In a crawler's camera lift, a gear motor lies beside the screw that it drives, with their axes 26 mm apart. The screw must turn as fast as the motor, 62 rpm, and takes 1.6 N m, or 3.2 when the lift is blocked. Both shafts end alike: 6 mm across, with a flat 2.5 mm from the axis, standing 10 mm out of the same wall. The box leaves 11 mm behind that wall. Its lid is 15 mm above the screw's axis over the first 8 mm behind the wall, and 10.75 mm above it over the last 3. One design should serve on both shafts and be removable with hand tools. It runs greased in a sealed housing, up to 12 seconds at a time. That makes 300 pieces a year.

Equal speeds and a 26 mm distance give two equal gears of 26 mm pitch diameter: module 1 with 26 teeth. The tips reach 14 mm from the axis, 1 mm under the lid's higher part. The teeth therefore go next to the wall, with the hub behind them; the other way round, the screw's gear would strike the lid.

The teeth are 5 mm wide. The tooth load is 1.6 N m / 13 mm = 123 N, or about 70 MPa at the root, and twice that when blocked. Brass bears this in short, greased runs, and it turns and hobs quickly.

A D-shaped bore, 0.03 mm over the shaft's size, carries the torque on the flat. A set screw therefore only keeps the gear from sliding. It is an M3 in a hub of 14 mm diameter and 5 mm length, pointing at the flat. The hub lies on one side of the teeth, so the screw stays accessible, and the whole gear is 10 mm long, within the 11 available.

The part in CadQuery (millimetres):

```python
"""Lift gear."""

from math import acos, cos, degrees, pi, radians, sin, sqrt, tan
import cadquery as cq

BOND_GAP = 0.03
LIFT_GEAR_M = 1
LIFT_GEAR_TEETH = 26
LIFT_GEAR_W = 5
LIFT_FLAT = 2.5
LIFT_MOTOR = dict(d=28, gear=33, can_d=27.7, can=35, boss=14, shaft=6, out=16, pcd=22, screw=3)


def polar(r, angle):
    return r * cos(radians(angle)), r * sin(radians(angle))


def d_bore(d, flat, z):
    """A bore for a shaft with a flat on +x."""
    r, x = d / 2 + BOND_GAP / 2, flat + BOND_GAP / 2
    y = sqrt(r**2 - x**2)
    return (
        cq.Workplane("XY", origin=(0, 0, z[0]))
        .moveTo(x, y)
        .threePointArc((-r, 0), (x, -y))
        .close()
        .extrude(z[1] - z[0])
    )


def half_tooth(m, teeth, r):
    """Half the angle that an involute tooth of 20 degrees fills at radius r, less its backlash."""
    involute = lambda a: tan(a) - a
    base = m * teeth / 2 * cos(radians(20))
    return degrees((pi / 2 - 0.08) / teeth + involute(radians(20)) - involute(acos(min(base / r, 1))))


def gear_outline(m, teeth):
    """A spur gear's outline, one tooth on +x."""
    r, step = m * teeth / 2, 360 / teeth
    radii = (r - 0.95 * m, r - 0.2 * m, r + m)
    flank = [(q, half_tooth(m, teeth, q)) for q in radii]
    outline = cq.Workplane("XY").moveTo(*polar(radii[0], -flank[0][1]))
    for at in (k * step for k in range(teeth)):
        up = [polar(q, at - a) for q, a in flank]
        down = [polar(q, at + a) for q, a in reversed(flank)]
        outline = (
            outline.threePointArc(up[1], up[2])
            .threePointArc(polar(r + m, at), down[0])
            .threePointArc(down[1], down[2])
            .threePointArc(polar(r - 1.25 * m, at + step / 2), polar(radii[0], at + step - flank[0][1]))
        )
    return outline.close()


def set_screw_gear(m, teeth, wide, hub_d, hub_l, screw):
    """A spur gear above z = 0 with its hub below, tapped for a set screw on +x."""
    hub = cq.Workplane("XY").circle(hub_d / 2).extrude(-hub_l).faces("<Z").edges().chamfer(0.3)
    tap = cq.Workplane("YZ", origin=(0, 0, -hub_l / 2)).circle(screw / 2).extrude(hub_d / 2)
    return gear_outline(m, teeth).extrude(wide).union(hub).cut(tap)


def make_lift_gear():
    gear = set_screw_gear(LIFT_GEAR_M, LIFT_GEAR_TEETH, LIFT_GEAR_W, 14, 5, 3)
    return gear.cut(d_bore(LIFT_MOTOR["shaft"], LIFT_FLAT, (-5, LIFT_GEAR_W)))


result = make_lift_gear()
```
